This part closes the gear room on the side of a robot's wrist and carries the outer bearings of two shafts, each loaded with about 300 N by their gears. From the bend axis on the joint face, a 20 × 37 × 9 mm bearing, open so that grease passes through it, sits on that axis, starting 5 mm outside the face, and a 15 × 28 × 7 mm one sits 170 mm toward the elbow, flush with the face; screw heads on the turning wheel stand 2 mm out of the housing at 32 mm radius, and the housing offers a round face of 138 mm radius and one of 74 mm round the second shaft, M6 threads (six evenly on 129 mm radius, the first 30° off the line of the shafts, and two on 67 mm round the second shaft, 60° to either side of the direction of the elbow) and two 6 mm dowels, 6 mm proud, on the line of the shafts at 129 and −237 mm. Grease must go in and out with the part in place; 300 are needed a year.

Two bearing seats at different depths, in a keyhole outline, would waste much metal if cut from plate. A356, sand-cast over one core, gives the shape directly and keeps the wrist light.

- The large bearing needs depth, so the middle rises as a dome 30 mm high with an 8 mm roof. A boss hangs inside it and carries the seat; the hollow round the boss clears the turning screw heads.
- The ear is 12 mm thick, enough for the 7 mm bearing with 4 mm of wall behind its recess.
- Both seats are bored from the milled joint face, so their 170 mm spacing is cut in one holding.
- One dowel gets a reamed hole. The other gets a slot that points at it, so that small errors in spacing don't jam the cover.
- Grease enters through the middle of the dome, behind the large bearing, and leaves through the ear.
- Screws and plugs sit on spot faces, since the cast skin is not flat.

The part in build123d (millimetres):

```python
"""Wrist cover."""

import math
from typing import NamedTuple
from build123d import *

def polar(r, angles, centre=(0, 0)):
    return [(centre[0] + r * math.cos(math.radians(a)), centre[1] + r * math.sin(math.radians(a))) for a in angles]


def ring(r, count, start=0, centre=(0, 0)):
    return polar(r, [start + 360 * k / count for k in range(count)], centre)


PITCH = {3: 0.5, 4: 0.7, 5: 0.8, 6: 1, 8: 1.25, 10: 1.5, 12: 1.75, 16: 2, 20: 2.5, 24: 3}
TAP_DRILL = {3: 2.5, 4: 3.3, 5: 4.2, 6: 5, 8: 6.8, 10: 8.5, 12: 10.2, 16: 14, 20: 17.5, 24: 21}
CLEAR = {3: 3.4, 4: 4.5, 5: 5.5, 6: 6.6, 8: 9, 10: 11, 12: 13.5, 16: 17.5, 20: 22, 24: 25}
STOCK = 3
LEAD = 0.6  # lead-in chamfer
SPOT_DEPTH = 1.5
RIM_BREAK, RIM_TIP = 1, 2  # the chamfer between a milled face and the cast skin, and the depth of the tool's tip beside it
REAMING = 0.2  # what a small reamer takes, on the diameter
DOWEL_PLAY, DOWEL_SLOT = 0.02, 2  # a cover slips over one dowel with a reamed hole, and over the other with a slot that is so much longer than wide
CROSS_MODULE, CROSS_TEETH = 2.5, (44, 92)
CROSS_X = -CROSS_MODULE * sum(CROSS_TEETH) / 2
CHEEK_R = 138
EAR_R = 74
COVER_BOLTS = ring(129, 6, 30) + polar(67, (120, 240), (CROSS_X, 0))
COVER_PLUGS = [(CROSS_X - 38, 0)]  # the outlet; the inlet is in the middle of the dome
COVER_DOWELS = [(129, 0), (CROSS_X - 67, 0)]
DOWEL_ROOM = 7
COVER_T, EAR_T, DOME = 16, 12, (104, 94, 30)  # the dome's foot, top and height
DOME_BOSS = (19, DOME[2] + 2)  # round the grease inlet: radius and top
COVER_SPOTS = (13, 18)  # the spot faces under the screws and under the plugs
BALL = {"6806": (30, 42, 7), "6901": (12, 24, 6), "6902": (15, 28, 7), "6904": (20, 37, 9), "6905": (25, 42, 9), "6906": (30, 47, 9), "6907": (35, 55, 10), "6908": (40, 62, 12), "6910": (50, 72, 12), "BS2 2206": (30, 62, 25)}
UP = (Align.CENTER, Align.CENTER, Align.MIN)
WAYS = {"+X": (1, 0, 0), "-X": (-1, 0, 0), "+Y": (0, 1, 0), "-Y": (0, -1, 0), "+Z": (0, 0, 1), "-Z": (0, 0, -1)}
CENTRE = ((0, 0),)


def spot(way, level, point=(0, 0)):
    """A place whose z looks along way, at that level; point gives the two other coordinates in the order x, y, z."""
    origin = list(point)
    origin.insert("XYZ".index(way[1]), level)
    return Plane(tuple(origin), (0, 1, 0) if way[1] == "X" else (1, 0, 0), WAYS[way]).location


def at(way, level, points=CENTRE):
    return [spot(way, level, p) for p in points]


def outline(points, radius=0, plane=Plane.XY):
    """A polygon; radius rounds all its corners, or is a list with one radius a corner."""
    radii = radius if isinstance(radius, (list, tuple)) else [radius] * len(points)
    if sum(a[0] * b[1] - a[1] * b[0] for a, b in zip(points, [*points[1:], points[0]])) < 0:
        points, radii = points[::-1], radii[::-1]
    with BuildSketch(plane) as sketch:
        Polygon(*points, align=None)
        for point, r in zip(points, radii):
            if r:
                fillet(sketch.vertices().sort_by_distance((*point, 0))[0], r)
    return sketch.sketch


def half_section(points, radius=0):
    """(radius, z) points of a round piece."""
    return outline(points, radius, Plane.XZ)


def round_body(way, points, centre=(0, 0), radius=0):
    """A body of revolution about an axis through centre; points are (radius, coordinate along that axis)."""
    with BuildPart() as body:
        revolve(half_section(points, radius), Axis.Z)
    return spot("+" + way, 0, centre) * body.part


class Holes(NamedTuple):
    """Holes that are drilled from the face at level, which looks along way. kind: through, open (through, with both mouths countersunk), ream, dowel (reamed blind), tap (blind) or tap through; d is a thread's size."""

    what: str
    way: str
    level: float
    points: list
    d: float
    depth: float
    kind: str = "through"
    pitch: float = 0  # if it is a fine one


class Seat(NamedTuple):
    """A round face or bore that is milled down to level from the side way. A fit has a finished wall and a lead-in at its mouth, depth over the level."""

    what: str
    way: str
    level: float
    points: list
    d: float
    depth: float
    fit: bool = False


class Flat(NamedTuple):
    """A face that is milled right across; with a corner radius, a closed pocket."""

    what: str
    way: str
    level: float
    point: tuple
    size: tuple
    depth: float
    radius: float = 0


class Slot(NamedTuple):
    """A slot of width d that is milled from the face at level; its length lies at angle."""

    what: str
    way: str
    level: float
    points: list
    d: float
    depth: float
    length: float
    angle: float


class Rim(NamedTuple):
    """The edge of a milled face at level, which is chamfered: round a boss of diameter d, or else straight from the point to end, with the metal on its right."""

    what: str
    way: str
    level: float
    points: list
    d: float = 0
    end: tuple = ()


class Spigot(NamedTuple):
    """A joint face at level, round a pilot of diameter d."""

    what: str
    way: str
    level: float
    points: list
    d: float
    depth: float
    outside: float


class Back(NamedTuple):
    """The back of a flange, which a side cutter faces in to diameter d, from the side way; it goes span degrees to each hand."""

    what: str
    way: str
    level: float
    points: list
    d: float
    depth: float
    cutter: float
    span: float = 180


def beside_rim(rim):
    """The ends of the chamfer's deepest line, seen from the start of a straight rim."""
    run = (places(rim)[0].inverse() * spot(rim.way, rim.level, rim.end)).position
    left = Vector(-run.Y, run.X).normalized() * (RIM_TIP - RIM_BREAK)
    return left, left + run


def cutter(feature):
    """The room that one feature takes out, about its own z."""
    with BuildPart() as room:
        if isinstance(feature, Spigot):
            r, h = feature.d / 2, feature.depth
            revolve(half_section([(r, 0), (feature.outside / 2, 0), (feature.outside / 2, h + 9), (r - LEAD, h + 9), (r - LEAD, h), (r, h - LEAD)]), Axis.Z)
        elif isinstance(feature, Back):
            with BuildSketch():
                if feature.span < 180:
                    SlotArc(CenterArc((0, 0), (feature.d + feature.cutter) / 2, -feature.span, 2 * feature.span), feature.cutter)
                else:
                    Circle(feature.d / 2 + feature.cutter)
                    Circle(feature.d / 2, mode=Mode.SUBTRACT)
            extrude(amount=feature.depth, dir=(0, 0, -1))
        elif isinstance(feature, Flat):
            Box(*feature.size, feature.depth, align=UP)
            if feature.radius:
                fillet(room.edges().filter_by(Axis.Z), feature.radius)
        elif isinstance(feature, Slot):
            with BuildSketch():
                SlotOverall(feature.length, feature.d, rotation=feature.angle)
            extrude(amount=-feature.depth)
        elif isinstance(feature, Rim) and feature.d:
            r = feature.d / 2 + RIM_TIP - RIM_BREAK
            revolve(half_section([(r, -RIM_TIP), (r + 2 * RIM_TIP, RIM_TIP), (r - 2 * RIM_TIP, RIM_TIP)]), Axis.Z)
        elif isinstance(feature, Rim):
            start, end = beside_rim(feature)
            with BuildSketch(Plane.XY.offset(RIM_TIP)):
                SlotCenterPoint((start + end) / 2, end, 4 * RIM_TIP)
            extrude(amount=0.1 - 2 * RIM_TIP, taper=45)
        elif isinstance(feature, Seat):
            r, h = feature.d / 2, feature.depth
            wall = [(r, h - LEAD), (r + LEAD, h), (r + LEAD, h + 1), (0, h + 1)] if feature.fit else [(r, h), (0, h)]
            revolve(half_section([(0, 0), (r, 0), *wall]), Axis.Z)
        elif feature.kind in ("tap", "dowel"):
            drill, more = (TAP_DRILL[feature.d], 3 * PITCH[feature.d]) if feature.kind == "tap" else (round(feature.d - REAMING, 1), 0.6)
            r, core, end = feature.d / 2, drill / 2, feature.depth + more
            revolve(half_section([(0, 0), (r, 0), (r, -feature.depth), (core, -feature.depth), (core, -end), (0, -end - 0.6 * core)]), Axis.Z)
        elif feature.kind == "open":
            r, h = feature.d / 2, feature.depth
            revolve(half_section([(0, 1), (r + RIM_BREAK + 1, 1), (r, -RIM_BREAK), (r, RIM_BREAK - h), (r + RIM_BREAK + 1, -h - 1), (0, -h - 1)]), Axis.Z)
        else:
            Cylinder(feature.d / 2, feature.depth, align=(Align.CENTER, Align.CENTER, Align.MAX))
    return room.part


def places(feature):
    return at(feature.way, feature.level, [feature.point] if isinstance(feature, Flat) else feature.points)


def machine(features, frame=Location()):
    """Takes the features out of the part that is being built, in their order; slanted ones are given in a frame of their own."""
    for feature in features:
        room = cutter(feature)
        with Locations(*(frame * place for place in places(feature))):
            add(room, mode=Mode.SUBTRACT)


def ports(what, way, level, points, depth):
    """Holes for grease plugs, M10 x 1."""
    return Holes(what, way, level, points, 10, depth, "tap through", 1)


def dowel_seats(way, level, hole, slot, d, depth, kind):
    """A cover's reamed hole, which places it, and its slot, which points at the hole and only keeps it from turning."""
    line = (spot(way, level, slot).inverse() * spot(way, level, hole)).position
    width, angle = d + DOWEL_PLAY, math.degrees(math.atan2(line.Y, line.X))
    return [Holes("first dowel", way, level, [hole], width, depth, kind), Slot("slot for the second dowel", way, level, [slot], width, depth, width + DOWEL_SLOT, angle)]


CROSS = (CROSS_X, 0)


def wrist_cover_skin():
    """Lies on z = 0, with its dome up."""
    with BuildPart() as skin:
        revolve(half_section([(0, -STOCK), (CHEEK_R, -STOCK), (CHEEK_R - 1, COVER_T), (DOME[0], COVER_T), (DOME[1], DOME[2]), (DOME_BOSS[0] + 2, DOME[2]), DOME_BOSS, (0, DOME_BOSS[1])], [0, 0, 3, 4, 6, 3, 0, 0]), Axis.Z)
        add(round_body("Z", [(0, -STOCK), (EAR_R, -STOCK), (EAR_R - 1, EAR_T), (0, EAR_T)], CROSS, [0, 0, 3, 0]))
    return skin.part


def wrist_cover_core():
    return round_body("Z", [(0, -30), (88, -30), (92, -STOCK), (86, DOME[2] - 8), (28, DOME[2] - 8), (25, 2), (15, 2), (14, 12), (0, 12)], radius=[0, 0, 0, 5, 3, 0, 0, 0, 0])


COVER_SCREW_SEATS = [(COVER_T - SPOT_DEPTH, COVER_BOLTS[:6]), (EAR_T - SPOT_DEPTH, COVER_BOLTS[6:])]  # level and places
COVER_PLUG_SEATS = [(EAR_T - SPOT_DEPTH, COVER_PLUGS), (DOME_BOSS[1] - SPOT_DEPTH, CENTRE)]
COVER_SEATS = [
    Flat("joint face", "-Z", 0, (-55, 0), (390, 280), STOCK + 1),
    Seat("face of the boss", "-Z", 5, CENTRE, 56, 4),
    Seat("seat of the through shaft's bearing", "-Z", 5 + BALL["6904"][2], CENTRE, BALL["6904"][1], BALL["6904"][2], True),
    Seat("room for the inner ring", "-Z", 6 + BALL["6904"][2], CENTRE, 31, 2),
    Seat("seat of the cross shaft's bearing", "-Z", BALL["6902"][2], [CROSS], BALL["6902"][1], BALL["6902"][2], True),
    Seat("room for the inner ring", "-Z", 1 + BALL["6902"][2], [CROSS], 23, 2),
    *(Seat("faces under the screws", "+Z", level, points, COVER_SPOTS[0], SPOT_DEPTH + 1) for level, points in COVER_SCREW_SEATS),
    *(Seat("face under a grease plug", "+Z", level, points, COVER_SPOTS[1], SPOT_DEPTH + 1) for level, points in COVER_PLUG_SEATS),
]
COVER_HOLES = [Holes("screws", "+Z", COVER_T, COVER_BOLTS, CLEAR[6], COVER_T), ports("grease outlet", "+Z", EAR_T, COVER_PLUGS, EAR_T), ports("grease inlet", "+Z", DOME_BOSS[1], CENTRE, 18)]
COVER_DOWEL_HOLES = dowel_seats("-Z", 0, *COVER_DOWELS[::-1], 6, DOWEL_ROOM, "dowel")

with BuildPart() as cover:
    add(wrist_cover_skin())
    add(wrist_cover_core(), mode=Mode.SUBTRACT)
    machine(COVER_SEATS + COVER_HOLES + COVER_DOWEL_HOLES)

result = cover.part
```
